- Front and side walls of a delivery robot's cargo bay, open to the rear.
- Datum: robot's middle plane (x), y rearward, floor (z).
- Inside: 320 wide, front face at y = -122. It stands on a floor plate at z = 457, to which it must be watertight, and ends under a plate at z = 808.
- Four posts, inner faces at x = ±162.7, y = ±55, take M4 screws at z = 515 and 775; the right ones also at 555 and 715. Shims, nominally 1.5 thick, fill the gap between walls and posts at the screws.
- Body shell's inside at x = 160: y = 152, 161, 167, 153 at z = 463, 524, 643, 805.
- Door hinges swing through the right wall behind y = 83, at z = 550 to 571 and 710 to 731.
- Left wall: door stop, two M4 at y = 104 and 118, z = 640.
- Front wall: two M4 screws pass at x = ±140, z = 515, into a body shell that may sit 0.5 mm off.
- 15 kg load, spilt drinks. 100 a year.

Spills, cleaning and a watertight joint to the floor point to stainless. One sheet of 304, 1.2 mm thick, laser cut and bent twice, makes all three walls with no seam in the corners. Braking at 2.5 m/s2 pushes the load on a wall with only 15 x 2.5 = 38 N, and the posts back the sides.

The walls stand from 457 to 804, which leaves 4 mm under the top plate. Their rear edges follow the shell, from y = 143 at the foot to 154 in the middle and 145 at the top, so they stay at least 7 mm short of it along y, which at the foot is only about 5 mm measured square to the slanting shell.

On the right, two notches 29 high, open to the rear from y = 76, let the hinges through with about 4 mm above and below. On the left, two 5.4 holes take clinch nuts, since 1.2 mm is too thin to tap. The front holes are 5.5, wide for M4, to allow for a shell that never sits quite the same.

Polishing alone leaves a laser-cut edge sharp enough to cut a hand that reaches into the bay. So the rear and top edges and the notches are deburred and rounded to 0.5 mm on both faces, ahead of polishing, which leaves a flat of only 0.2 between the rounds. The foot stays square for its weld, and so do the clinch holes, whose nuts grip by the metal at the edge.

The model, in FreeCAD:

```python
"""Liner. Bent from one sheet, then welded to the bay's floor: the bay is too deep to form from plastic sheet."""

import FreeCAD as App
import Part
from FreeCAD import Vector

SIDES = (-1, 1)  # left and right, seen from the front
CLEAR = {2.5: 2.9, 3: 3.4, 4: 4.5, 5: 5.5, 6: 6.6, 8: 9}  # clearance holes
CLINCH = {3: (4.2, 6.3, 1.5), 4: (5.4, 7.9, 2), 8: (10.5, 12.7, 5.5)}  # shank, body, height
FACE_SCREW = (140, 515)
HINGE_Z = (550, 710)
HINGE_T = 10
PIVOT_COLLAR = 1
LINER_NOTCH = (76, 29)
BUFFER_AT = (-152, 138, 640)
BUFFER_SCREW_Y = (104, 118)
POST = 20
BAY_W = 320
BAY_FRONT = -122
BAY_Z = (457, 804)
LINER_T = 1.2
LINER_R = 2
EDGE_R = 0.5  # on both faces, ahead of polishing
SHIM_T = 1.5
POSTS = tuple((s * (BAY_W / 2 + LINER_T + SHIM_T + POST / 2), y) for y in (-55, 55) for s in SIDES)
LINER_SCREW_Z = (515, 775)

FORWARD = Vector(0, -1, 0)
RIGHT = Vector(1, 0, 0)


def rod(base, direction, d, start, end):
    return Part.makeCylinder(d / 2, end - start, base + direction * start, direction)


NECK_Z = [z + HINGE_T + PIVOT_COLLAR for z in HINGE_Z]
HINGE_SCREWS = [(y, z + HINGE_T / 2) for z in HINGE_Z for _, y in POSTS[::2]]
LINER_EDGE = ((143, BAY_Z[0]), (154, 530), (154, 720), (145, BAY_Z[1]))  # y, z: follows the rear shell


def bay(grow):
    """The bay's block, grown to the sides and the front, with its front corners rounded."""
    x, y = BAY_W / 2 + grow, BAY_FRONT - grow
    block = Part.makeBox(2 * x, 155 - y, BAY_Z[1] - BAY_Z[0], Vector(-x, y, BAY_Z[0]))
    corners = [e for e in block.Edges if e.BoundBox.ZLength > 1 and e.CenterOfMass.y < 0]
    return block.makeFillet(LINER_R + grow, corners)


def notch(z):
    length, height = 100, LINER_NOTCH[1]
    block = Part.makeBox(BAY_W, length, height, Vector(0, LINER_NOTCH[0], z - height / 2))
    return block.makeFillet(5, [e for e in block.Edges if e.BoundBox.XLength > 1])


liner = bay(LINER_T).cut(bay(0))

outline = ((BAY_FRONT - 9, BAY_Z[0]), *LINER_EDGE, (BAY_FRONT - 9, BAY_Z[1]), (BAY_FRONT - 9, BAY_Z[0]))
side = Part.Face(Part.makePolygon([Vector(-BAY_W, y, z) for y, z in outline]))
liner = liner.common(side.extrude(Vector(2 * BAY_W, 0, 0)))

cuts = [rod(Vector(0, y, z), RIGHT, CLEAR[4], -BAY_W, BAY_W) for _, y in POSTS[::2] for z in LINER_SCREW_Z]
# the hinges' side
cuts += [notch(z - PIVOT_COLLAR / 2) for z in NECK_Z]
cuts += [rod(Vector(0, y, z), RIGHT, CLEAR[4], 0, BAY_W) for y, z in HINGE_SCREWS]
liner = liner.cut(cuts).removeSplitter()

rim = [
    e
    for e in liner.Edges
    if e.Length > 2 * LINER_T and (e.CenterOfMass.y > LINER_NOTCH[0] - 1 or e.CenterOfMass.z > BAY_Z[1] - 1)
]
liner = liner.makeFillet(EDGE_R, rim)  # rear and top edges and notches, where hands reach in

screws = [rod(Vector(-BAY_W / 2, y, BUFFER_AT[2]), RIGHT, CLINCH[4][0], -3, 1) for y in BUFFER_SCREW_Y]
screws += [rod(Vector(s * FACE_SCREW[0], BAY_FRONT, FACE_SCREW[1]), FORWARD, CLEAR[5], -1, 3) for s in SIDES]
liner = liner.cut(screws)

result = liner
Part.show(result)
```
